This hull carries a toy tank's running gear, gearbox and covers; coordinates are (forward,left,up) in mm from the floor under the middle wheel. Five 5 mm axles cross at height 37, pitch 94, with wheel hubs from y ±130; 7.6 mm drive journals turn at x 260, z 84, and the idler's axle at x −260, z 84 shifts ±4 on plates at y ±124, screwed at x −207. The gearbox screws down at (171,−9,46) and (202,−9,46), located by 3.6 mm holes at y 8, and its bushes, ending at y ±18.2 on the drive axis, must stay in; the motor's socket screws on at (243,37,88), side panels peg in at (±118,±119,102), 2.2 mm fender brackets drop in to z 122 at x ±156.5 and ±173.5, and covers are screwed from below at (−165,±103,140), (−23,±103,140), (70,±103,140), (165,±103,140), (271,±95,80), (−214,±20,132), (−278,±102,90), under 130 N, 100,000 yearly.

So many fixings in one piece, at this volume, call for a moulded tub. I choose high-impact polystyrene, with a 1.6 mm floor and sides of about 1.4 mm at the rim.

The axle holes lie across the mould's draw, so a slide on each side forms them, together with the spacers that end 0.3 mm short of the wheel hubs. The axle holes are 5.4 mm. The idler's axle runs through slots, and small teeth beside its plates' screws lock the plates where they are set.

The covers' screws come from below, so hollow cones rise from the belly to each screw's seat, with 8 mm of room for the head. Cups on the six seats below z 140 hold their covers in place until the screws are in.

Two cross ribs lift the gearbox to its height and carry its bosses and pegs. Two more ribs stand just outside its bushes and keep them in. Four ribs, 6.4 mm high, stiffen the floor. Notches in the rim take the fender brackets.

The part in FreeCAD (millimetres):

```python
"""Lower hull. A tub with spacers for the wheels."""

import math
import FreeCAD as App
import Part
from FreeCAD import Vector

WALL = 1.6
DRAFT = 1
FINE_DRAFT = 0.6  # deep walls, ribs and hubs
SHUT_OFF = 3.5  # the sides of notches, where steel shuts on steel
PILOT = 2.3  # for ISO 7049 ST2.9 tapping screws
SCREW_HOLE = 3.6
BOSS_D = 6
WELL_D, WELL_WALL = 8, 1.3  # room for a screw's head at the top of its well
NEST_D, NEST_H = BOSS_D + 1.5, 2.5  # a cup that locates a boss on its seat
PLAY = 0.3
LEAD_IN = 0.4
WHEEL_PITCH = 94
ROAD_XS = [k * WHEEL_PITCH for k in range(-2, 3)]
TREAD_R, TRACK_T = 32, 5
ROAD_Z = TREAD_R + TRACK_T
END_X, END_Z = 260, 84
TRACK_Y = 156
WHEEL_HALF = 26
AXLE_D = 5
KNURL_DEPTH = 0.1  # its crests rise by as much at most
AXLE_BORE = AXLE_D + 2 * KNURL_DEPTH + 0.2  # passes over the knurl
SPACER_Y = TRACK_Y - WHEEL_HALF - PLAY
SEAT_Y = 124
SEAT_W = 12
SEAT_L = 53
SEAT_TRAVEL = 8
SEAT_SCREW_X, SEAT_TEETH = SEAT_L - END_X, 1
HULL_Y, FLOOR_Z, RIM_Z = 119, 14, 140
BELLY = [(-304, 125), (-290, 58, 8), (-238, 58, 4), (-226, FLOOR_Z, 34), (224, FLOOR_Z, 34), (236, 58, 4), (281, 58, 6), (296, 125), (298, 170),
         (-306, 170)]
TOP_PLATES = [(-305, 50), (-302, 100), (-252, 106), (-197, 160), (146, 157), (250, 135), (263, 113), (270, 90), (294, 90), (296.5, 50)]
DECK_SCREWS = [(x, s * 103, RIM_Z) for x in (-165, -23, 70) for s in (1, -1)]
NOSE_SCREWS = [(x, s * y, z) for x, y, z in ((165, 103, RIM_Z), (271, 95, 80)) for s in (1, -1)]
TAIL_SCREWS = [(x, s * y, z) for x, y, z in ((-214, 20, 132), (-278, 102, 90)) for s in (1, -1)]
HULL_SCREWS = DECK_SCREWS + NOSE_SCREWS + TAIL_SCREWS
FLOOR_RIB_XS = (-120, -47, 47, 141)
BRACKET_XS = [screw[0] + s * 8.5 for screw in (DECK_SCREWS[0], NOSE_SCREWS[0]) for s in (-1, 1)]  # the fenders' brackets flank their end screws
BRACKET_SLOT_Z = 122
SOCKET_POST = (243, 37, 88)
SUNK_Z0, SUNK_Z1 = 26, 62  # the flank is sunk between these heights
PANEL_PEGS = [(-118, 102), (118, 102)]
FRAME_Y, FRAME_T, FRAME_Z = 16, 1, 46
FRAME_SCREW_XS = (171, 202)
FRAME_SCREW_Y = -9
FRAME_PEG_Y = 8
BUSH_D = 7.6
BUSH_FLANGE_D = 11
BUSH_FLANGE = 1.2


def outline(points, inset=0):
    """A closed outline; a third number rounds that corner."""
    if sum(a[0] * b[1] - a[1] * b[0] for a, b in zip(points, [*points[1:], points[0]])) < 0:
        points = points[::-1]
    corners = [Vector(p[0], p[1], 0) for p in points]
    ends, arcs = [], []
    for k, corner in enumerate(corners):
        u = (corner - corners[k - 1]).normalize()
        v = (corners[(k + 1) % len(corners)] - corner).normalize()
        corner = corner + Vector(-u.y - v.y, u.x + v.x, 0) * (inset / (1 + u.dot(v)))
        if len(points[k]) == 3:
            radius = points[k][2] - math.copysign(inset, u.cross(v).z)
            half = u.getAngle(v) / 2
            reach = radius * math.tan(half)
            start, end = corner - u * reach, corner + v * reach
            middle = corner + (v - u).normalize() * (radius / math.cos(half) - radius)
            arcs.append([Part.Arc(start, middle, end).toShape()])
        else:
            start = end = corner
            arcs.append([])
        ends.append((start, end))
    edges = []
    for k in range(len(ends)):
        edges += [Part.LineSegment(ends[k - 1][1], ends[k][0]).toShape(), *arcs[k]]
    return Part.Face(Part.Wire(edges))


def across(face, y0, y1):
    """A side view (x, z) extruded along y."""
    return face.rotated(Vector(), Vector(1, 0, 0), 90).translated(Vector(0, y0, 0)).extrude(Vector(0, y1 - y0, 0))


def lengthwise(face, x0, x1):
    """An end view (y, z) extruded along x."""
    return face.rotated(Vector(), Vector(1, 1, 1), 120).translated(Vector(x0, 0, 0)).extrude(Vector(x1 - x0, 0, 0))


def oblong(x0, x1, y0, y1):
    return outline([(x0, y0), (x1, y0), (x1, y1), (x0, y1)])


def pad(x0, x1, y0, y1, z0, z1, draft):
    """A block that narrows on its way up by the draft."""
    inset = (z1 - z0) * math.tan(math.radians(draft))
    wedge = Part.makeWedge(x0, z0, -y1, -y1 + inset, x0 + inset, x1, z1, -y0, -y0 - inset, x1 - inset)
    return wedge.rotated(Vector(), Vector(1, 0, 0), 90)


def turned(points):
    """A section (radius, z) revolved about z."""
    section = Part.makePolygon([Vector(r, 0, z) for r, z in [*points, points[0]]])
    return Part.Face(section).revolve(Vector(), Vector(0, 0, 1), 360)


def post(d, root, tip, draft=0, at=(0, 0)):
    """A round post along z, d across at its tip and thicker toward its root."""
    grown = abs(tip - root) * math.tan(math.radians(draft))
    return turned([(0, root), (d / 2 + grown, root), (d / 2, tip), (0, tip)]).translated(Vector(*at, 0))


def hole(d, mouth, bottom, at=(0, 0)):
    """A hole along z, d across at its bottom, with a lead-in at its mouth."""
    way, r = math.copysign(LEAD_IN, bottom - mouth), d / 2
    return turned([(0, mouth), (r + LEAD_IN, mouth), (r, mouth + way), (r, bottom), (0, bottom)]).translated(Vector(*at, 0))


def along_y(shape, x, z):
    """Lays a shape that stands along z down along y."""
    return shape.rotated(Vector(), Vector(1, 0, 0), -90).translated(Vector(x, 0, z))


def peg_y(d, x, z, root, tip, draft=0):
    return along_y(post(d, root, tip, draft), x, z)


def well(x, y, top, foot, inside=False):
    """A hollow cone that brings a screw up from the underside, or the room in it."""
    return post(WELL_D, foot, top - WALL, DRAFT, (x, y)) if inside else post(WELL_D + 2 * WELL_WALL, foot, top, DRAFT, (x, y))


def nest(x, y, z):
    """A cup on a boss's seat, with a lead-in, which holds the cover in place until its screw is in."""
    r = NEST_D / 2
    cup = turned([(r, -0.5), (r + 1.4, -0.5), (r + 1.3, NEST_H), (r + 0.5, NEST_H), (r + 0.05, NEST_H - 1), (r, 0)])
    return cup.translated(Vector(x, y, z))


def hull_room():
    side = HULL_Y - 1.4
    lean = (RIM_Z + 20 - FLOOR_Z) * math.tan(math.radians(FINE_DRAFT))
    room = across(outline(BELLY, WALL), -HULL_Y, HULL_Y)
    return room.common(lengthwise(outline([(side + 0.2, RIM_Z + 20), (side + 0.2 - lean, FLOOR_Z), (lean - side - 0.2, FLOOR_Z),
                                           (-side - 0.2, RIM_Z + 20)]), -320, 320))


def hull_rim():
    """Side view of what lies under the fenders' flanges and the nose and tail plates."""
    rim = outline([(-303, -60), *TOP_PLATES[1:-1], (295, -60)], WALL + 0.1)
    return rim.common(oblong(-320, 320, -60, RIM_Z)).Faces[0]


def hull_side_holes():
    return [*[(AXLE_BORE, x, ROAD_Z) for x in ROAD_XS], (BUSH_D + 0.25, END_X, END_Z), (PILOT, SEAT_SCREW_X, END_Z),
            *[(4.2, x, z) for x, z in PANEL_PEGS]]


def bracket_slots():
    """Notches in the hull's rim, into which the fenders' brackets drop."""
    half, spread = 1.2, (RIM_Z + 1 - BRACKET_SLOT_Z) * math.tan(math.radians(SHUT_OFF))
    notch = outline([(-half, BRACKET_SLOT_Z), (half, BRACKET_SLOT_Z), (half + spread, RIM_Z + 1), (-half - spread, RIM_Z + 1)])
    return [across(notch, s * (HULL_Y - 3), s * (HULL_Y + 1)).translated(Vector(x, 0, 0)) for x in BRACKET_XS for s in (1, -1)]


def gearbox_seat():
    """Two ribs with a boss and a peg each, and two ribs that keep the gearbox's bushes in."""
    half, keeper = FRAME_Y - FRAME_T, FRAME_Y + FRAME_T + BUSH_FLANGE + PLAY
    peg = turned([(0, FLOOR_Z), (2.1, FLOOR_Z), (SCREW_HOLE / 2 - 0.08, FRAME_Z), (SCREW_HOLE / 2 - 0.1, FRAME_Z + 2), (1.1, FRAME_Z + 3),
                  (0, FRAME_Z + 3)])
    return [*[part for x in FRAME_SCREW_XS for part in (pad(x - 0.9, x + 0.9, -half - 0.4, half + 0.4, FLOOR_Z, FRAME_Z, FINE_DRAFT),
                                                        post(BOSS_D + 0.5, FLOOR_Z, FRAME_Z, FINE_DRAFT, (x, FRAME_SCREW_Y)),
                                                        peg.translated(Vector(x, FRAME_PEG_Y, 0)))],
            *[pad(END_X - 1, END_X + 1, *sorted((s * (keeper - 0.2), s * (keeper + 10))), BELLY[6][1], END_Z - 4, FINE_DRAFT) for s in (1, -1)]]


def flank_relief(side):
    """The flank follows the draft of the inside below the suspension panel's seat; the thick chine under it leads the melt."""
    y = lambda z: side * (HULL_Y - (RIM_Z - z) * math.tan(math.radians(FINE_DRAFT)))
    out = side * (HULL_Y + 1)
    return lengthwise(outline([(y(SUNK_Z0), SUNK_Z0), (out, SUNK_Z0), (out, SUNK_Z1), (y(SUNK_Z1), SUNK_Z1)]), -320, 320)


def idler_slot(width, y0, y1, draft):
    """A slot's shape along y, width across at y0 and narrower toward y1."""
    r0 = width / 2
    r1 = r0 - abs(y1 - y0) * math.tan(math.radians(draft))
    parts = []
    for s in (1, -1):
        x = -END_X + s * SEAT_TRAVEL / 2
        half = Part.Face(Part.makePolygon([Vector(x, y0, END_Z), Vector(x, y0, END_Z + s * r0), Vector(x, y1, END_Z + s * r1),
                                           Vector(x, y1, END_Z), Vector(x, y0, END_Z)]))
        parts += [half.revolve(Vector(x, 0, END_Z), Vector(0, 1, 0), 180), half.extrude(Vector(-s * SEAT_TRAVEL, 0, 0))]
    return parts[0].multiFuse(parts[1:]).removeSplitter()


def seat_teeth(count, high):
    """Two rows of teeth beside the seat's screw, standing on z = 0."""
    xs = [(k - (count - 1) / 2) * SEAT_TEETH for k in range(count)]
    return [across(outline([(x - high, -0.1), (x + high, -0.1), (x + high, 0), (x, high), (x - high, 0)]), s * (3.5 - high),
                   s * (SEAT_W / 2 - 0.4 + high)) for x in xs for s in (1, -1)]


root = HULL_Y - 1.3
seat_boss = post(BOSS_D + 0.5, root - SEAT_Y, 0, DRAFT)
seat_boss = seat_boss.multiFuse([pad(-1.8, 1.8, -SEAT_W / 2 - 0.2, SEAT_W / 2 + 0.2, root - SEAT_Y, 0, DRAFT),
                                 *seat_teeth(3, 0.4)]).removeSplitter()

inside = hull_room()
inside = inside.cut([well(*screw, FLOOR_Z) for screw in HULL_SCREWS])
inside = inside.cut([pad(x - 0.7, x + 0.7, -HULL_Y, HULL_Y, FLOOR_Z, FLOOR_Z + 8, FINE_DRAFT) for x in FLOOR_RIB_XS])
inside = inside.cut([*gearbox_seat(), post(BOSS_D + 0.5, BELLY[6][1], SOCKET_POST[2], FINE_DRAFT, SOCKET_POST[:2])])

hull = across(outline(BELLY), -HULL_Y, HULL_Y)
hull = hull.common(across(hull_rim(), -HULL_Y, HULL_Y))
hull = hull.cut([inside, flank_relief(1), flank_relief(-1)])
hull = hull.cut([well(*screw, FLOOR_Z, inside=True) for screw in HULL_SCREWS])
hull = hull.cut([post(SCREW_HOLE, z - 3, z, at=(x, y)) for x, y, z in HULL_SCREWS])
hull = hull.cut([*[hole(PILOT, FRAME_Z, FLOOR_Z + 8, (x, FRAME_SCREW_Y)) for x in FRAME_SCREW_XS],
                 hole(PILOT, SOCKET_POST[2], BELLY[6][1] + 6, SOCKET_POST[:2]), *bracket_slots()])
hull = hull.multiFuse([nest(x, y, z) for x, y, z in HULL_SCREWS if z != RIM_Z]).removeSplitter()
for s in (1, -1):
    spacers = [peg_y(8.6, x, ROAD_Z, s * root, s * SPACER_Y, DRAFT) for x in ROAD_XS]  # the wheels run against these
    spacers.append(peg_y(BUSH_FLANGE_D, END_X, END_Z, s * root, s * (SPACER_Y - BUSH_FLANGE), DRAFT))
    boss_place = App.Placement(Vector(SEAT_SCREW_X, s * SEAT_Y, END_Z), App.Rotation(Vector(1, 0, 0), -90 * s))
    spacers += [idler_slot(8.8, s * root, s * SEAT_Y, DRAFT), seat_boss.transformed(boss_place.toMatrix())]
    hull = hull.multiFuse(spacers).removeSplitter()
    hull = hull.cut(idler_slot(AXLE_BORE + 0.2, s * SEAT_Y, s * (HULL_Y - 4), FINE_DRAFT))
    hull = hull.cut([along_y(hole(d, s * (SPACER_Y if x != END_X else SPACER_Y - BUSH_FLANGE), s * (HULL_Y - 4)), x, z)
                     for d, x, z in hull_side_holes()])

result = hull.removeSplitter()
Part.show(result)
```
